A thyristor trigger board lies in a shallow tray, and this part closes it from above. The origin is the tray's centre at its flat rim, with y to the rear; sizes are in mm.

- Rim: 95 x 89.5 outside. Two lips, 70 long and 1.5 high, have outer faces at x = ±45.5.
- Posts: (±42.4, ±39.6), 6 across, tops at z = 9.5, bored for 2.9 x 9.5 tapping screws with 5.5 heads.
- Tallest board part: z = 23.4.
- Rear 380 V terminals: x -18.9 to 26.9, top z = 10.6, y 33.8 to 42.6, screws at 38.
- Front terminals and trimmers: x -24 to 28, top z = 8.8, y -41.1 to -31.5, screws at -36.3.
- A 3 mm screwdriver reaches both rows from above; wires leave outward.
- IP20; must not feed a fire.
- Lifting pull: 150 N.
- Air: -10 to 45 °C.
- Top label: 69 x 61.
- Limits: x ±48.5, y ±55, z 31.5.
- 10,000 a year, cheaply.

Mains must be covered while both screw rows stay open from above. The hood is therefore only 69 mm deep between two 70 mm wide bays, and corner towers beside the bays reach the posts.

At 10,000 a year it is injection moulded, in flame-retardant ABS, which is cheaper than polycarbonate. Walls are mostly about 1.8 mm with 1° of draft. Both windows run down to the rim, so the mould's core forms them without slides.

The rear window leaves 0.6 to 0.75 mm on each side of the terminals. A 1.8 mm floor shuts the rest of that bay, where the board's mains side would otherwise lie open. In front, the gap beside the left trimmer is about 11 mm, so IP20 is to be tested there.

The roof clears the tallest part by 1.05 mm, and the side walls clear the lips by 0.2 mm. Screw seats 1.8 mm thick leave 7.7 mm of screw in each post. A 150 N pull shears each seat at 37.5 / (π × 5.5 × 1.8) = 1.2 MPa. The label's field is sunk 0.5 mm.

The part in CadQuery (millimetres):

```python
"""Cover. Here z counts from the tray's underside, so the tray's rim, the seam, lies at z = 13.5."""

import math
import cadquery as cq

DEPTH = 90
HEIGHT = 40
WALL = 1.8
DRAFT = 1
PIN_DRAFT = 0.5
PLAY = 0.2
LEAN = math.tan(math.radians(DRAFT))
SEAM_Z = 13.5
CORNER_R = 1.5
COVER_W, COVER_D = 95, DEPTH - 2 * SEAM_Z * LEAN  # at the seam
BAY_W, HOOD_D, WINDOW_Z = 70, 69, 24.5  # terminal bays between the towers, and the hood between the bays
LABEL_W, LABEL_D, LABEL_SUNK = 69.5, 62, 0.5
TOWER_PITCH, COUNTERBORE = (84.8, 79.2), 6.1
POST_Z = 23
SEAT_T = 1.1
TOWER_WALL = 1.35
CLEAR_HOLE = 3.2
MAINS_PITCH = 7.62
MAINS_X = 4
MAINS_WINDOW = 6 * MAINS_PITCH + 1.5


def corners(pitch_x, pitch_y):
    """Four places about the origin: front left, front right, rear left, rear right."""
    return [(i * pitch_x / 2, j * pitch_y / 2) for j in (-1, 1) for i in (-1, 1)]


TOWERS = corners(*TOWER_PITCH)


def block(w, d, z0, z1, at=((0, 0),), r=0, draft=DRAFT):
    """Rectangular pads or pockets, w x d at z0."""
    plan = cq.Workplane("XY", origin=(0, 0, z0)).pushPoints(at).rect(w - 2 * r, d - 2 * r)
    if r:
        plan = plan.offset2D(r)
    return plan.extrude(z1 - z0, taper=draft)


def boss(d, z0, z1, at=((0, 0),), draft=PIN_DRAFT):
    """Round bosses or holes, d across at z0."""
    return cq.Workplane("XY", origin=(0, 0, z0)).pushPoints(at).circle(d / 2).extrude(z1 - z0, taper=draft)


def cover_body(inset, z1, r=0):
    """The cover's towers and hood from the seam up to z1, inset from the outside."""
    outer = COVER_W / 2 - inset
    inner = BAY_W / 2 + min(inset, TOWER_WALL)
    x = (outer + inner) / 2
    towers = block(outer - inner, COVER_D - 2 * inset, SEAM_Z, z1, [(-x, 0), (x, 0)], r)
    hood = block(2 * x, HOOD_D - 2 * inset, SEAM_Z, z1)
    return towers.union(hood).faces(">Z").edges().fillet(0.4)


def cover_room():
    """The inside of the cover with both windows."""
    room = cover_body(WALL, HEIGHT - WALL - LABEL_SUNK / 2)
    # Round screw seats, run into the outer corners
    seat = COUNTERBORE + 2 * SEAT_T
    room = room.cut(boss(seat, HEIGHT, POST_Z, TOWERS))
    room = room.cut(
        block(seat, seat, HEIGHT, POST_Z, corners(TOWER_PITCH[0] + seat, TOWER_PITCH[1] + seat), draft=PIN_DRAFT)
    )
    room = room.union(block(BAY_W + 4 * WALL, 4 * WALL, SEAM_Z, WINDOW_Z, [(0, 2 * WALL - HOOD_D / 2 - PLAY)]))
    # The rear window is barely wider than the mains terminals, which keeps fingers out
    return room.union(
        block(MAINS_WINDOW, DEPTH - HOOD_D + 2 * WALL, SEAM_Z, WINDOW_Z, [(MAINS_X, DEPTH / 2 - WALL)])
    )


cover = cover_body(0, HEIGHT, CORNER_R)
# A floor shuts the rear bay on both sides of the mains terminals
bay_d = (COVER_D - HOOD_D) / 2 + WALL
cover = (
    cover.union(block(BAY_W + 2 * WALL, bay_d, SEAM_Z, SEAM_Z + WALL, [(0, (COVER_D - bay_d) / 2)]))
    .cut(cover_room())
    .cut(block(LABEL_W, LABEL_D, HEIGHT, HEIGHT - LABEL_SUNK, r=0.5))
    .cut(boss(COUNTERBORE, HEIGHT, POST_Z + WALL, TOWERS))
    .cut(boss(CLEAR_HOLE, POST_Z + WALL, POST_Z, TOWERS))
)

result = cover
```
